A pilot switches a small quadcopter on by pressing this button in the roof of its body. Heights are from the top of the circuit board. The switch is 6 mm square. Its plunger is 5 mm up; it needs 2.6 N and moves 0.25 mm. Straight above it, the roof has a 12 mm hole, with its gently crowned outer face about 17.3 mm up and 1 mm of wall. The button should lie flush there, and be found by touch. It is held at one place only: a 3.2 mm boss in the roof, 17.5 mm ahead of the hole's centre, whose face points down at 12.6 mm and takes a 1.4 × 4 mm screw from below. Off-centre and heavy presses must be expected. The yearly quantity is 100,000.

One fixing and a 0.25 mm stroke suggest a button on its own leaf spring, with no separate guide or return spring. ABS can be moulded in one shot with cap, leaf and stem.

The cap is 11.5 mm across, so it has 0.25 mm of clearance all round. Its top follows the roof, with a shallow dimple for the fingertip, about 6 mm wide, and it is hollow with 1 mm walls to avoid sink marks. A solid stem, 2.4 mm thick where it meets the top, would still leave one in the dimple; so the stem is a cross of two ribs of the same width, 0.7 mm thick at the top and 0.5 mm at the plunger. Its tip has 1.95 mm², so a hard press of 50 N makes about 26 MPa, which ABS bears.

The dimple is cut by a whole sphere, which `angle1=-90` asks for outright. A half sphere would cut only the half of the dimple toward +x, and leave a step of about 0.2 mm along the middle of the cap.

The leaf is 3.4 mm wide and 1.1 mm thick and ends in an eye for the screw. Over the 15.3 mm from eye to stem, 3EI/L³ × 0.25 mm gives about 0.2 N, so the finger feels the switch and not the plastic.

A 2.2 mm stem reaches down to the plunger. Three legs in the skirt end 0.7 mm above the board. They limit how far an off-centre press can tip the cap. They do not catch a heavy press straight down: the switch stops after 0.25 mm, with the legs still 0.45 mm off the board, and carries all of it. Legs that spare the switch would have to land within its own 0.25 mm, and could keep it from closing. So the circuit board's designer is asked for a switch whose plunger may be pushed with 50 N, a hard thumb, and this has to be settled before the button is made.

The part in FreeCAD (millimetres):

```python
"""Power button, placed as in the aircraft: the top of the circuit board is at z = 42.8, the hole's centre at x = 0, y = 42.5, and ahead is -y."""

import FreeCAD as App
import Part
from FreeCAD import Vector
import math

THIN = 1.0  # wall of small mouldings and ribs
FINE_DRAFT = 0.6  # ribs, bosses and bores
SMALL_CLEAR, SMALL_BOSS = 1.6, 3.2
SEAM_Z = 37
ROOF = [(-56, 58.0, 14.3, 23.0, 48.5), (-25, 59.7, 13.9, 23.4, 50.6), (7, 60.6, 13.3, 23.6, 52.0),
        (40, 60.2, 12.7, 23.3, 52.3), (73, 58.4, 11.8, 22.3, 51.7), (106, 55.0, 10.8, 20.6, 49.8)]
CROWN = 0.9
BUTTON_Y = 42.5
BUTTON_D = 11.5
BUTTON_DIMPLE = (7, 0.25)
BUTTON_ROOT_Y, BUTTON_FOOT, FLEXURE_W, FLEXURE_T = 25, 54.3, 3.4, 1.1
BUTTON_STROKE = 0.7  # until its legs stand on the board
BOARD_Z = 42
BOARD_T = 0.8
SWITCH_H = 5


def lean(height, draft):
    return abs(height) * math.tan(math.radians(draft))


def polar(r, angle):
    return r * math.cos(math.radians(angle)), r * math.sin(math.radians(angle))


def peg(at, d, root, tip, draft=FINE_DRAFT):
    """A round boss or core pin that has its size at height root, and narrows toward height tip."""
    return Part.makeCone(d / 2, d / 2 - lean(tip - root, draft), tip - root, Vector(*at, root))


def sector(radii, start, end, root, tip, at=(0, 0)):
    """Part of a ring between two headings, narrowing from root to tip."""
    def rim(z, less):
        inner, outer, turn = radii[0] + less, radii[1] - less, math.degrees(less / radii[0])
        arcs = [[Vector(*polar(r, a), z) for a in (start + turn, (start + end) / 2, end - turn)] for r in (inner, outer)]
        return Part.Wire([Part.Arc(*arcs[0]).toShape(), Part.LineSegment(arcs[0][2], arcs[1][2]).toShape(),
                          Part.Arc(*arcs[1][::-1]).toShape(), Part.LineSegment(arcs[1][0], arcs[0][0]).toShape()])
    return Part.makeLoft([rim(root, 0), rim(tip, lean(tip - root, FINE_DRAFT))], True, True).translated(Vector(*at, 0))


def roof(inset):
    """The crowned top with its two long facets, which run on past the crease."""
    sections = []
    for y, top, half, crease, crease_z in ROOF:
        corner = Vector(half - 0.4 * inset, y, top - CROWN - inset)
        eave = corner + Vector(crease - half, 0, crease_z - top + CROWN) * 1.3
        left = [corner, eave, Vector(eave.x, y, SEAM_Z - 5)]
        path = left + [Vector(-p.x, y, p.z) for p in reversed(left)]
        edges = [Part.LineSegment(a, b).toShape() for a, b in zip(path, path[1:])]
        edges.append(Part.Arc(path[-1], Vector(0, y, top - inset), corner).toShape())
        sections.append(Part.Wire(edges))
    return Part.makeLoft(sections, True, False, False, 8)


def button_cap(inset):
    return peg((0, BUTTON_Y), BUTTON_D - 2 * inset, BUTTON_FOOT, 63).common(roof(inset * (1 + BUTTON_DIMPLE[1])))


def button_dimple():
    wide, deep = BUTTON_DIMPLE
    r, top = (wide ** 2 / 4 + deep ** 2) / (2 * deep), button_cap(0).optimalBoundingBox().ZMax
    return Part.makeSphere(r, Vector(0, BUTTON_Y, top - deep - 0.15 + r), Vector(1, 0, 0))


def button_stem():
    """A cross of two ribs, thin where they meet the top, to keep a sink mark out of the dimple."""
    def cross(z, wide, thick):
        w, t = wide / 2, thick / 2
        half = [(w, -t), (w, t), (t, t), (t, w), (-t, w), (-t, t)]
        points = [Vector(x, BUTTON_Y + y, z) for x, y in half + [(-x, -y) for x, y in half]]
        return Part.makePolygon(points + points[:1])
    return Part.makeLoft([cross(BOARD_Z + BOARD_T + SWITCH_H, 2.2, 0.5), cross(59.2, 2.4, 0.7)], True, True)


def button_flexure():
    """flexure and its eye"""
    r, x = SMALL_BOSS / 2 + 0.6, FLEXURE_W / 2
    neck_y = BUTTON_ROOT_Y + math.sqrt(r ** 2 - x ** 2)
    a, b = Vector(-x, neck_y, BUTTON_FOOT), Vector(x, neck_y, BUTTON_FOOT)
    c, d = Vector(x, BUTTON_Y, BUTTON_FOOT), Vector(-x, BUTTON_Y, BUTTON_FOOT)
    outline = Part.Wire([Part.Arc(a, Vector(0, BUTTON_ROOT_Y - r, BUTTON_FOOT), b).toShape(),
                         Part.LineSegment(b, c).toShape(), Part.LineSegment(c, d).toShape(),
                         Part.LineSegment(d, a).toShape()])
    hole = Part.makeCylinder(SMALL_CLEAR / 2, FLEXURE_T + 2, Vector(0, BUTTON_ROOT_Y, BUTTON_FOOT - 1))
    return Part.Face(outline).extrude(Vector(0, 0, FLEXURE_T)).cut(hole)


def make_power_button():
    button = button_cap(0).fuse(button_flexure()).removeSplitter()
    button = button.cut(button_cap(THIN)).cut(button_dimple())
    button = button.fuse(button_stem())  # on the switch
    legs = (BUTTON_D / 2 - 1.5, BUTTON_D / 2 - 0.1)
    button = button.fuse([sector(legs, a - 12, a + 12, 59.4, BOARD_Z + BOARD_T + BUTTON_STROKE, (0, BUTTON_Y)) for a in (0, 90, 180)])
    return button.removeSplitter()


result = make_power_button()
Part.show(result)
```
